Please design the jaw of a hand-operated bolt cutter. Two identical jaws, one turned over about the x axis, meet edge to edge on y = 0. We need 100,000 a year.

Datum: midway between the jaw pivots, x toward the handles, tool shut.

- Pivot bolt: 13.85 mm diameter at (0, 22.5).
- Tail pin: 9.85 mm diameter at (90.4, 30.25), in a fork slot 12.4 mm wide whose bottom is 10.5 mm from the pin's centre. The pin is an eccentric, 0.5 mm off the axis of its bolt at (90, 30.5); turning the bolt sets the edges.
- A 6 x 12 mm roller at (1.5, 0) lies half in each jaw and keeps them in step.
- Side plates, 12.2 mm apart, cover x = -16 to 18.

Each jaw swings open 13°, and the tips must then be at least 15 mm apart. The worst cut is an 8 mm bar of 40 HRC: 50 kN at x = -20, balanced by 11 kN at the tail. Owners regrind the edge. Expect rain and little oil.

The edge must be harder than a 40 HRC bar, while the body takes 50 kN x 20 mm = 1,000 Nm in bending. I forge it in 42CrMo4, temper the body to 45 HRC and induction-harden only the edge to 56 HRC. Blackening holds the oil.

The jaw is 12 mm thick, which leaves 0.2 mm between the plates. The edge has a 60° included angle and a 0.3 mm land. A forged second bevel behind it leaves less to grind. The nose reaches x = -43, for about 20 mm of opening.

The inner side is in tension, so the 6.2 mm roller seat is a notch in the worst place. About 12 mm of metal remains between it and the bolt hole, and a wide hollow of 8 mm radius close behind takes load off it. The lip between them is cut back at 13° so that the jaws can rock.

The eye's 9 mm radius clears the slot bottom by 1.5 mm.

The model, in FreeCAD:

```python
"""Jaw."""

import FreeCAD as App
import Part
from FreeCAD import Vector
from math import asin, atan2, cos, degrees, hypot, radians, sin, tan

PIVOT_Y = 22.5  # the jaws' pivot holes, on x = 0
TAIL_X, TAIL_Y = 90, 30.5  # tail bolts
PIVOT_D, PIN_D = 14, 10  # reamed holes for the pivot bolt and the tail pin
THROW, THROW_ANGLE = 0.5, 30  # the tail bolts' eccentrics, drawn turned inward: from here they close the tips 0.7 or open them 0.25
DRAFT, EDGE_R, ROOT_R = 6, 1.5, 3
RAMP = 35  # walls of recesses, from upright
JAW_T, FACE_STOCK, EYE_R = 12, 1, 9
EYE_X, EYE_Y = TAIL_X + THROW * cos(radians(THROW_ANGLE)), TAIL_Y - THROW * sin(radians(THROW_ANGLE))
SEAT_D = 6.2
SEAT_Y = 0.2
ROLLER_X = 1.5  # behind the bolts, where the seats stay on it as the jaws rock
LOBE = [(-9, -5.5, -4), (-1, -0.4, 3.5), (3, -0.4, 3.5)]  # forged for the seat's drill, then milled off
RELIEF = (15.5, -1, -8)  # a wide hollow close behind the seat, which takes load off it
JAW_ARCS = [(-40, 1.5, 3), *LOBE, RELIEF, (EYE_X, EYE_Y, EYE_R), (77, 44, -8), (0.5, -7.5, 45), (-21, 2.5, 22)]
EDGE_END = -10  # stays under the side plates with the jaws wide open
EDGE_GAP, LAND, BEVEL = 0.1, 0.3, 30  # gap when shut, width of the edge, angle of each flank
GRIND_STOCK = 0.15
HOLLOW_X, HOLLOW_Y, HOLLOW_SLOPE = -11, 14, 14  # forged second bevel: where it ends and meets the face, and its angle
RUNOUT_R = 10  # the bevel runs out under the side plates
MARK_AT, MARK_L, MARK_W, MARK_DEPTH, MARK_TURN = (48, 25.5), 31, 13, 1.2, 4  # marking recess
HEEL_ANGLE, HEEL_L = 13, 12  # the lip behind the roller is cut back, so that the jaws can rock
FAR = 100  # reach of cuts that run out of a piece

ORIGIN, X_AXIS, Z_AXIS = Vector(0, 0, 0), Vector(1, 0, 0), Vector(0, 0, 1)


def drafted(arcs, height, draft):
    """A solid that narrows upward from the outline of arcs that are joined by their common tangents."""
    inset = height * tan(radians(draft))
    following = arcs[1:] + arcs[:1]
    ways = [
        atan2(y1 - y0, x1 - x0) + asin((r0 - r1) / hypot(x1 - x0, y1 - y0))
        for (x0, y0, r0), (x1, y1, r1) in zip(arcs, following)
    ]

    def slant(arc, way):
        """Foot and head of the wall where the arc runs in the direction way."""
        x, y, r = arc
        return (
            Vector(x + r * sin(way), y - r * cos(way), 0),
            Vector(x + (r - inset) * sin(way), y - (r - inset) * cos(way), height),
        )

    walls = []
    for arc, after, way_in, way_out in zip(arcs, following, ways[-1:] + ways[:-1], ways):
        x, y, r = arc
        sense = 1 if r > 0 else -1
        turn = degrees(sense * (way_out - way_in)) % 360
        line = Part.makeLine(*slant(arc, way_in))
        walls.append(line.revolve(Vector(x, y, 0), Vector(0, 0, sense), turn))
        foot, head = slant(arc, way_out)
        next_foot, next_head = slant(after, way_out)
        walls.append(Part.Face(Part.makePolygon([foot, next_foot, next_head, head, foot])))

    ends = []
    for z in (0, height):
        edges = [e for wall in walls for e in wall.Edges if abs(e.CenterOfMass.z - z) < 1e-6]
        ends.append(Part.Face(Part.Wire(edges)))

    skin = Part.makeCompound(walls + ends)
    skin.sewShape()
    return Part.makeSolid(skin.Shells[0])


def top_face(shape):
    return max(shape.Faces, key=lambda f: f.CenterOfMass.z)


def recess(mouth, depth, radius):
    """A hollow below z = 0, with sloping walls and a rounded foot."""
    body = drafted(mouth, depth, RAMP)
    return body.makeFillet(radius, top_face(body).Edges).mirror(ORIGIN, Z_AXIS)


def middle_normal(face):
    u0, u1, v0, v1 = face.ParameterRange
    return face.normalAt((u0 + u1) / 2, (v0 + v1) / 2)


def crest(half):
    """The edges where the drafted sides of a half forging meet its top."""
    sides = [f for f in half.Faces if abs(middle_normal(f).z - sin(radians(DRAFT))) < 0.01]
    edges = [e for f in sides for e in f.Edges]
    return [e for e in edges if e.CenterOfMass.z > 0.1 and sum(e.isSame(other) for other in edges) == 1]


def jaw_forging():
    top = JAW_T / 2 + FACE_STOCK
    half = drafted(JAW_ARCS, top, DRAFT)

    corner_r = 8
    left, right = HOLLOW_X - FAR / 2 + corner_r, HOLLOW_X - corner_r
    side = FAR / 4 - corner_r
    mouth = [(left, -side, corner_r), (right, -side, corner_r), (right, side, corner_r), (left, side, corner_r)]
    hollow = (
        recess(mouth, JAW_T / 2, ROOT_R)
        .translated(Vector(0, 0, JAW_T / 2))
        .rotated(ORIGIN, X_AXIS, HOLLOW_SLOPE)
        .translated(Vector(0, HOLLOW_Y, JAW_T / 2))
    )
    half = half.cut(hollow)

    rim = crest(half)
    half = half.makeFillet(EDGE_R, [e for e in top_face(half).Edges if not any(e.isSame(c) for c in rim)])
    half = half.makeFillet(EDGE_R, crest(half))

    reach = (MARK_L - MARK_W) / 2
    slot = [(-reach, 0, MARK_W / 2), (reach, 0, MARK_W / 2)]
    mark = recess(slot, FACE_STOCK + MARK_DEPTH, EDGE_R).rotated(ORIGIN, Z_AXIS, MARK_TURN)
    half = half.cut(mark.translated(Vector(*MARK_AT, top)))
    return half.fuse(half.mirror(ORIGIN, Z_AXIS))


slope, edge = tan(radians(BEVEL)), EDGE_GAP / 2
jaw = jaw_forging().common(Part.makeBox(4 * FAR, 4 * FAR, JAW_T, Vector(-2 * FAR, -2 * FAR, -JAW_T / 2)))

# inner face, heel, roller seat and the two holes
inner_points = [
    (-FAR, edge),
    (-FAR, -FAR),
    (HEEL_L, -FAR),
    (HEEL_L, edge + HEEL_L * tan(radians(HEEL_ANGLE))),
    (0, edge),
    (-FAR, edge),
]
inner = Part.Face(Part.makePolygon([Vector(x, y, -JAW_T) for x, y in inner_points])).extrude(Vector(0, 0, 2 * JAW_T))
jaw = jaw.cut(inner)
for x, y, d in [(ROLLER_X, SEAT_Y, SEAT_D), (0, PIVOT_Y, PIVOT_D), (EYE_X, EYE_Y, PIN_D)]:
    jaw = jaw.cut(Part.makeCylinder(d / 2, 2 * JAW_T, Vector(x, y, -JAW_T)))

bevel_points = [
    (edge, LAND / 2),
    (edge + JAW_T, LAND / 2 + JAW_T * slope),
    (edge, JAW_T),
    (edge, LAND / 2),
]
bevel = Part.Face(Part.makePolygon([Vector(EDGE_END, y, z) for y, z in bevel_points])).extrude(Vector(-FAR, 0, 0))
bevel = bevel.fuse(Part.makeCone(0, RUNOUT_R, RUNOUT_R * slope, Vector(EDGE_END, edge, LAND / 2 + GRIND_STOCK)))
jaw = jaw.cut(bevel).cut(bevel.mirror(ORIGIN, Z_AXIS))

result = jaw.removeSplitter()
Part.show(result)
```
